Please design the door that closes the cell's bay in a toy robot's belly. Datum: midway between the two screws, on the belly's flat face.

- The flat is 50 mm wide, with about the last millimetre at each side rounded off, and runs from 28 mm below the datum to 27 mm above.
- The bay's mouth is 27.2 mm wide, from −25.8 to +18.8 mm. Above it a nook 20.7 mm wide reaches +25.1 mm. Cover both.
- The screws stand 19.5 mm to each side. They are 2.6 mm pan-heads, 12 mm long, with 4.9 mm heads and under the head a waist 1.9 mm thick and 5 mm long. On the waist a clip 4.5 mm across and 0.5 mm thick, behind the door, keeps them captive. The belly has a recess for each clip, 4.8 mm across and 0.7 mm deep, and under it a 2.1 mm pilot hole.
- A foam pad, 20 × 30 × 3.5 mm, goes between door and cell and is squeezed to 2.5 mm.

The door must find its place before the screws are driven, and a child must not be able to open it by hand. It is white, without paint, and in full view. Indoor use; 50,000 a year.

The door has to cover a stepped opening, locate itself and look finished. I make it an eight-sided plate, 48 mm wide and 53.5 mm high, which covers the nook by 1.4 mm at the top and stays inside the flat.

It is moulded in white ABS, 2 mm thick with a bevelled edge. Four raised bars, 1.2 mm high, decorate and stiffen the front.

Three lips, 1.2 mm deep, enter the bay's mouth: one at each side and one at the bottom, each about 0.2 mm clear of the wall. They take pushes sideways and downward; against an upward push the screws hold. Their sides taper to lead them in.

The lips place the door only if it can lie flat before the screws are driven, and 12 mm screws don't let it. Drawn back as far as their clips allow, they still stand 7.5 mm out behind it, and recess and pilot hole take only 2.3 mm of that: the door waits 5.2 mm off the belly, with the lips 4 mm short of the mouth. Side lips long enough to reach it would run into the cell. So I ask for screws 16 mm long with a 9 mm waist, and I ask the belly's designer to open the holes to 2.9 mm for the first 7 mm behind the belly's face, in bosses 4 mm longer. These screws also stand 7.5 mm out, but the opened holes take 7 mm of that, and the pilot holes take the last 0.5 mm, which is only the point. With both changes the door lies flat with its screws loose in their holes, where they stop it upward too. No grip is lost: driven home through the 2 mm door, the thread starts 9 − 2 = 7 mm behind the belly's face, just where the pilot hole does.

The holes are 2.9 mm, which lets the 2.6 mm thread through but not the clip. Lips, bars and holes all lie along the mould's opening, so no slide is needed. The back stays flat between the lips for the foam pad.

CAD program (FreeCAD, mm):

```python
"""Battery door. Ribbed belly plate over the cell, located by three lips in the mouth of the bay; its inner face is y = 0"""

import math
import FreeCAD as App
import Part
from FreeCAD import Vector

WALL = 2.0
RIB = 1.2
DRAFT = math.tan(math.radians(1.5))  # outer walls

SCREW_CLEARANCE = 2.9
CELL_BAY = (26.5, 12.5, 44)
CELL_Z = 232.5
DOOR, DOOR_Z, DOOR_SCREW_X = [(16, 26.5), (24, 13), (24, -13), (16, -27)], 236, 19.5
Y, Z = Vector(0, 1, 0), Vector(0, 0, 1)


def both(points):
    """A whole outline from its right half."""
    return points + [(-u, v) for u, v in reversed(points)]


def rect(u0, u1, v0, v1):
    return [(u0, v0), (u1, v0), (u1, v1), (u0, v1)]


def inset(points, by):
    """An outline with each side moved inward."""
    ring = [Vector(u, v, 0) for u, v in points]
    pairs = list(zip(ring, ring[1:] + ring[:1]))
    way = math.copysign(1, sum(a.cross(b).z for a, b in pairs))
    normals = [Z.cross(b - a).normalize() * way for a, b in pairs]
    moved = [p + (m + n) * (by / (1 + m.dot(n))) for p, m, n in zip(ring, normals[-1:] + normals, normals)]
    return [(p.x, p.y) for p in moved]


def polyhedron(facets):
    faces = [Part.Face(Part.makePolygon(corners + corners[:1])) for corners in facets]
    return Part.makeSolid(Part.makeShell(faces))


def tiers(*levels):
    """A solid through outlines whose sides run parallel, each with its height along y."""
    rings = [[Vector(u, h, v) for u, v in outline] for outline, h in levels]
    sides = [[low[k - 1], low[k], high[k], high[k - 1]] for low, high in zip(rings, rings[1:]) for k in range(len(low))]
    return polyhedron([rings[0][::-1], rings[-1], *sides])


def pad(outline, h0, h1, slope=DRAFT):
    """The outline at h0, narrowing toward h1."""
    return tiers((outline, h0), (inset(outline, slope * abs(h1 - h0)), h1))


def relief(outline, face, height):
    """A low bevelled panel on a flat face."""
    return tiers((inset(outline, -0.3), face - 0.5), (inset(outline, 0.6 * height), face + height))


def plinth(outline, top, bevel):
    """A drafted block with a bevelled top; the outline is that at the parting."""
    shoulder = top - bevel
    return tiers((outline, 0),
                 (inset(outline, DRAFT * shoulder), shoulder),
                 (inset(outline, DRAFT * shoulder + 0.8 * bevel), top))


x, low = CELL_BAY[0] / 2 + 0.15, CELL_Z - CELL_BAY[2] / 2 - 0.15 - DOOR_Z

plate = plinth(both(DOOR), WALL, 0.8)
ribs = [relief(both([(13 - k, 22 - 11 * k), (12.5 - k, 13 - 11 * k)]), WALL, 1.2) for k in range(4)]
lips = [pad(lip, 0, -1.2, 0.2) for lip in (rect(x - RIB, x, -20, 15), rect(-x, RIB - x, -20, 15), rect(-8, 8, low, low + RIB))]
part = plate.multiFuse(ribs + lips)
for screw_x in (-DOOR_SCREW_X, DOOR_SCREW_X):
    part = part.cut(Part.makeCylinder(SCREW_CLEARANCE / 2, 4, Vector(screw_x, -1, 0), Y))

result = part.removeSplitter()
Part.show(result)
```
